A sheet-steel control box rides on a carrier in a service tunnel and must reach IP54. Its lid is taken off for repairs and put back. Design the seal.

- Datum: the box's centre, at the upper edge of its walls.
- The walls measure 370 × 270 mm outside and are 1.9 mm thick. Their plain upper edges do the sealing.
- The lid's flat underside sits 4 mm above those edges when its screws are in.
- Inside its skirts the lid measures 370.2 × 284 mm, with 2 mm radii in the folds.
- The seal stays on the lid when it is lifted.
- Temperature at the seal: up to about 60 °C.
- Four screws through the lid's short skirts hold it down, so the closing force must stay low.
- One for each carrier, 40 a year.

Thin wall edges and a low closing force call for something soft, so the seal is closed-cell EPDM foam, which doesn't soak up water and stands 60 °C. It is 6 mm thick and squeezed by 2 mm, a third of its height. That takes up unevenness in folded sheet without bowing the lid.

The ring is laser-cut in one piece from sheet, so no corner has a joint that could leak. No cutting die is needed for 40 a year. It measures 370 × 280.2 mm outside with a strip 14 mm wide, and it is glued into the lid.

The long walls press near the middle of the strip, with 7 mm of foam inside and 5 mm outside. At the short ends the lid fits closely, so the wall meets the strip at its outer edge and all the spare width lies inward. The lid's fold squeezes the foam harder there, so those two ends are the places to watch in the spray test.

The model, in OpenSCAD:

```openscad
// Lid gasket, drawn unsqueezed. z = 0 is the face glued to the lid, 4 mm above the brief's datum, and z points down.

$fn = 96;

T_SHEET = 1.9;
BOX_L = 370;
BOX_W = 270;
GASKET_T = 6;
GASKET_W = 14;
CORNER_R = 3;
eps = 0.01;

length = BOX_L;
width = BOX_W + GASKET_W - 2 * T_SHEET;

module rounded(length, width, r) {
    offset(r = r)
        square([length - 2 * r, width - 2 * r], center = true);
}

module lid_gasket() {
    difference() {
        linear_extrude(height = GASKET_T)
            rounded(length, width, CORNER_R);
        translate([0, 0, -eps])
            linear_extrude(height = GASKET_T + 2 * eps)
                rounded(length - 2 * GASKET_W, width - 2 * GASKET_W, CORNER_R);
    }
}

lid_gasket();
```
